On a small motor's shaft, 1 mm thick with a 1.08 mm knurl over its last 1.5 mm, this pinion drives the first wheel of a servo's gear train at up to 23,000 rpm and 1.25 mN m. The wheel has 36 teeth of module 0.3, 20° pressure angle and a profile shift of −0.4; its axis is 6.6 mm away, and with its end float its teeth lie between 0.4 and 1.5 mm above the start of the knurl. The housing leaves a space 3.7 mm across that ends 1.8 mm above the same point. The gears run in grease, and 100,000 pinions are needed a year.

The centre distance settles the teeth: 2 × 6.6 / 0.3 = 44, less 36, leaves 8. So few teeth are undercut at the root, so the profile is shifted by +0.4, which matches the wheel's −0.4. It also leaves 0.44 mm of brass between root and bore, where an unshifted pinion would have 0.32 mm.

At stall a tooth carries only 1.25 / 1.2 = 1 N, so free-cutting brass is strong enough. It is turned and drilled from bar, then hobbed.

The pinion is 1.5 mm long, so the wheel stays in full mesh wherever it floats. It is 3.24 mm over the tips, which clears the housing. The bore is a plain 1 mm hole that the knurl bites into, with a small countersink to start it. A flat ram can press it on until it meets the shaft's end, so no stop is needed.

The model, in CadQuery:

```python
"""Motor pinion. A flat ram presses it on until the ram meets the end of the motor's shaft."""

import math
import cadquery as cq


class Gear:
    def __init__(self, module, teeth, shift, z, face):
        self.module, self.teeth, self.shift, self.z, self.face = module, teeth, shift, z, face


FINE = 0.3
PRESSURE_ANGLE, SHIFT = 20, 0.4
BACKLASH, PINION_THINNING = 0.05, 0.008  # in each mesh, room for the scatter of the moulded centres; the pinion's share of it
MOTOR_PINION = Gear(FINE, 8, SHIFT, 16.2, 1.5)
FINE_LEAD_IN = 0.1


def tip_d(gear):
    return gear.module * (gear.teeth + 2 + 2 * gear.shift)


def thinning(gear):
    """What comes off a gear's teeth for backlash: the wheels give most of it, since the pinions' tips are narrow."""
    return PINION_THINNING if gear.shift > 0 else BACKLASH - PINION_THINNING


MOTOR_SHAFT = 1


def polar(radius, degrees):
    return radius * math.cos(math.radians(degrees)), radius * math.sin(math.radians(degrees))


def teeth(gear):
    """The outline of an involute gear, with a tooth on +x."""
    alpha, pitch_r = math.radians(PRESSURE_ANGLE), gear.module * gear.teeth / 2
    base_r, root_r = pitch_r * math.cos(alpha), pitch_r - gear.module * (1.25 - gear.shift)
    tip_r, foot_r = tip_d(gear) / 2, max(base_r, root_r)
    thickness = gear.module * (math.pi / 2 + 2 * gear.shift * math.tan(alpha)) - thinning(gear)

    def half(r):
        roll = math.acos(min(base_r / r, 1))
        return math.degrees(thickness / (2 * pitch_r) + math.tan(alpha) - alpha - math.tan(roll) + roll)

    middle_r, step = 0.55 * foot_r + 0.45 * tip_r, 360 / gear.teeth
    outline = cq.Workplane("XY").moveTo(*polar(root_r, -half(foot_r)))
    for at in (k * step for k in range(gear.teeth)):
        if foot_r > root_r:
            outline = outline.lineTo(*polar(foot_r, at - half(foot_r)))
        outline = (
            outline
            .threePointArc(polar(middle_r, at - half(middle_r)), polar(tip_r, at - half(tip_r)))
            .threePointArc(polar(tip_r, at), polar(tip_r, at + half(tip_r)))
            .threePointArc(polar(middle_r, at + half(middle_r)), polar(foot_r, at + half(foot_r)))
        )
        if foot_r > root_r:
            outline = outline.lineTo(*polar(root_r, at + half(foot_r)))
        outline = outline.threePointArc(polar(root_r, at + step / 2), polar(root_r, at + step - half(foot_r)))
    return outline.close()


result = (
    teeth(MOTOR_PINION)
    .extrude(MOTOR_PINION.face)
    .faces("<Z")
    .workplane(origin=(0, 0, 0))
    .cskHole(MOTOR_SHAFT, MOTOR_SHAFT + 2 * FINE_LEAD_IN, 90)
)
```
